- Sweeps dust off a thin steel strip ahead of the roller that presses it down, at each end of a clean-room carriage.
- Datum: the inner face of the carriage cover's end wall, and the strip's top face.
- Wall: flat aluminium, from 1.4 to 20 above the strip; the wiper is bonded to it.
- Strip: 110 wide, 0.1 thick, flat for 14 inward from the wall, held down only by magnets.
- Beside it, fixed covers stand 0.4 above the strip's face, 110.8 apart.
- Roller: its surface comes within 13.8 of the wall.
- Slides both ways at up to 500 mm/s; must neither lift the strip nor tuck under.
- Cleaned with alcohol.
- Needed: 1,200 a year.

The strip is limp and only magnets hold it, so the lip must press very lightly over the full width. One constant section does this, so I extrude it in 70 Shore A urethane and cut it to 110. That passes between the covers with 0.4 a side.

A back 1.5 thick, reaching 18 above the strip, gives the bond its area. From its foot a shelf runs 8.5 inward, and the lip returns from there toward the wall. Folding it back gives a long, soft lip in little room and leaves over 5 to the roller.

The lip is 1 thick and lies at only 30° to the strip, so friction can't easily tuck it under when the carriage reverses. Free, its edge hangs 0.4 below the strip's face. Its underside is 9.2 long, but the notch under the shelf, with its 0.5 rounding, leaves only about 6 of that free to bend. With a modulus near 5.5 MPa it presses about 3 × 5.5 × 9.2 × 0.4 / 6³ = 0.28 N, which is under 0.003 N per mm of width.

The model, in FreeCAD:

```python
"""Strip wiper."""

import math
import FreeCAD as App
import Part
from FreeCAD import Vector

STRIP_W = 110
RUNNING_GAP = 0.5
LIP_BACK_T, LIP_BACK_H, LIP_HEEL = 1.5, 18, 8.5
LIP_T, LIP_ANGLE, LIP_R = 1, 30, 0.5  # so flat that friction can't tuck it under
LIP_PRESS = 0.4  # the strip lifts the lip by so much, which takes about 0.3 N


def corners(shape, points):
    """The edges along y that run through the given points of the cross-section."""
    return [e for e in shape.Edges
            if abs(e.CenterOfMass.y) < 0.01
            and any(math.hypot(e.CenterOfMass.x - x, e.CenterOfMass.z - z) < 0.01 for x, z in points)]


def wiper_section():
    """The back, which is bonded to the cover's end wall, lies on x = 0 and the strip's face at height 0; the lip is drawn free."""
    slope = math.radians(LIP_ANGLE)
    knee = (LIP_HEEL - RUNNING_GAP) * math.tan(slope) - LIP_PRESS
    edge = [(RUNNING_GAP, LIP_T / math.cos(slope) - LIP_PRESS), (RUNNING_GAP, -LIP_PRESS)]
    body = [(LIP_HEEL, knee), (LIP_HEEL, knee + LIP_BACK_T), (LIP_BACK_T, knee + LIP_BACK_T), (LIP_BACK_T, LIP_BACK_H), (0, LIP_BACK_H),
            (0, knee), (LIP_HEEL - LIP_T / math.sin(slope), knee)]
    return edge, body


edge, body = wiper_section()
points = [Vector(x, STRIP_W / 2, z) for x, z in edge + body]
section = Part.Face(Part.makePolygon(points + points[:1]))
wiper = section.extrude(Vector(0, -STRIP_W, 0))
wiper = wiper.makeFillet(LIP_R, corners(wiper, body))

result = wiper
Part.show(result)
```
